This conductor leads the current out of the upper end of a vacuum interrupter and holds the fixed contact. Heights count from the back of the contact's cup.

- Contact cup: a 16 mm hole through a 5 mm floor.
- End shield: 1 mm sheet with a 24 mm hole, its upper face at 35.5 mm.
- End cap: 1.5 mm steel with a 32 mm hole, its inner face at 49.5 mm. This joint must hold a high vacuum.
- Terminal sleeve: a flat copper face at 57 mm with a 13.5 mm hole. An M12 x 80 bolt comes down through it and reaches 35 mm into the stem.
- Current: 630 A steady, at no more than 2.5 A/mm², and 20 kA for 4 s.
- Force: 1,470 N upward from the closed contacts, with a blow at each of 10,000 closings.
- The interrupter is brazed in a vacuum furnace, which leaves copper soft.
- 1,800 a year.

Every neighbour sits on a step of one turned bar of oxygen-free copper, which suits both the vacuum and the furnace.

From below, a 15.9 mm spigot enters the cup and the 23.9 mm shaft carries the shield. A 36 mm collar, 14 mm long, has the shield under it and the end cap on top. The 31.9 mm head passes the cap. Each spigot is 0.1 mm under its hole, which leaves the gap for braze.

The head stands 6 mm out of the cap, so the terminal sleeve presses on copper and not on the thin steel.

Brazing softens the copper, so the M12 thread is long: 38 mm deep, of which the bolt uses 35 mm, nearly three diameters. The hole reaches down into the shaft and leaves π/4 × (23.9² - 12²) = 335 mm² there. At 630 A that is 1.9 A/mm², within the limit.

CAD program (FreeCAD, mm):

```python
"""Fixed stem."""

import FreeCAD as App
import Part
from FreeCAD import Vector

BRAZE = 0.1  # taken off a spigot that is brazed in
PITCH = {3: 0.5, 4: 0.7, 5: 0.8, 6: 1, 8: 1.25, 10: 1.5, 12: 1.75, 14: 1.5, 16: 2, 24: 3, 25: 1.5, 33: 1.5}
HEAD_Z = 695
CONTACT_Z = 617
CONTACT_H = 5
CUP_H = 16
CUP_FLOOR = 5
CUP_SEAT = 16
STEM_TIP = CONTACT_H + CUP_H  # from the contact's face to the stem's shoulder
STEM_D = 24
STEM_HEAD = 32
ENVELOPE_Z = 547
ENVELOPE_H = 130
END_CAP_H = 12
END_CAP_T = 1.5
STEM_COLLAR = 14
UNDER_CAP = ENVELOPE_Z + ENVELOPE_H + END_CAP_H - END_CAP_T


def stepped(start, *steps, edge=0.5):
    """A shaft from z = start through steps (diameter, to z). edge chamfers both ends."""
    pieces, z = [], start
    for d, to in steps:
        pieces.append(Part.makeCylinder(d / 2, to - z, Vector(0, 0, z)))
        z = to
    shaft = pieces[0].multiFuse(pieces[1:]).removeSplitter()
    ends = [e for e in shaft.Edges if min(abs(e.CenterOfMass.z - start), abs(e.CenterOfMass.z - z)) < 1e-4]
    return shaft.makeChamfer(edge, ends)


def tap(z, m, depth):
    """The room of a blind thread down from z, drilled three pitches deeper."""
    core, floor = (m - PITCH[m]) / 2, depth + 3 * PITCH[m]
    tip = 0.6 * core
    thread = Part.makeCylinder(m / 2, depth, Vector(0, 0, z - depth))
    drill = Part.makeCylinder(core, floor - depth, Vector(0, 0, z - floor))
    point = Part.makeCone(0, core, tip, Vector(0, 0, z - floor - tip))
    return thread.multiFuse([drill, point]).removeSplitter()


top, cap = HEAD_Z - CONTACT_Z - STEM_TIP, UNDER_CAP - CONTACT_Z - STEM_TIP
stem = stepped(0.5 - CUP_FLOOR, (CUP_SEAT - BRAZE, 0), (STEM_D - BRAZE, cap - STEM_COLLAR), (36, cap), (STEM_HEAD - BRAZE, top))
stem = stem.cut(tap(top, 12, 38))

result = stem
Part.show(result)
```
